One pin design serves two pivots in the folding joint of a drone arm: the arm's own hinge and its lock lever.

- In both places an aluminium fork, 64 mm over its outer faces, has 10 mm bores.
- At the hinge the fork's gap is 32.2 mm. It holds a 30 mm eye with a flanged 10 mm bush at each end, pressed in over 11 mm.
- At the lever the gap is 17 mm and holds a 16 mm lever with a 10 mm bore.
- Locked, the hinge loads its pin with 7.0 kN across, steadily. The lever's load is 2.8 kN.
- The joint turns by hand, a few times a day.
- The pin must not work loose in vibration, and must come out with hand tools.
- Rain, dust and spray.
- 1,600 a year.

The bore fixes the diameter, so the load has to settle the material. With 7.0 kN shared by two fork arms, and each force taken at the middle of its bearing, the lever is 14.5 mm: 3,500 × 14.5 = 51 N m. In a 9.95 mm shank that is about 525 MPa. Common stainless bar would yield, so I use 42CrMo4, heat-treated as sold, turned and nickel-plated against rust.

The shank is 0.05 mm under the bore, so it slides in by hand. It steps down to an M8 end 3 mm inside the fork's far face, so a lock nut bears on the fork and not on the step. The end stands 12 mm out from that face, enough for the nut.

The head is 16 mm across and 4 mm high, with two flats 13 mm apart for a spanner.

The model, in CadQuery:

```python
"""Pivot pin. Shoulder pin with an M8 end, for the fold and for the lever."""

import cadquery as cq

PIN_D, PIN_PLAY = 10, 0.05
ROOT_H = 64

PIN_R, PIN_SHOULDER, PIN_END = (PIN_D - PIN_PLAY) / 2, 3 - ROOT_H, -ROOT_H - 12
PIN_PROFILE = ((0, PIN_END), (3, PIN_END), (4, PIN_END + 1), (4, PIN_SHOULDER), (PIN_R - 0.5, PIN_SHOULDER), (PIN_R, PIN_SHOULDER + 0.5), (PIN_R, 0), (8, 0), (8, 4), (0, 4))
PIN_FLATS = 13

pin = cq.Workplane("XZ").polyline(PIN_PROFILE).close().revolve(360, (0, 0, 0), (0, 1, 0))

flat_depth = 10 - PIN_FLATS / 2
flats = (
    cq.Workplane("XY")
    .pushPoints([(0, s * (PIN_FLATS + flat_depth) / 2) for s in (1, -1)])
    .rect(20, flat_depth)
    .extrude(4)
)

result = pin.cut(flats)
```
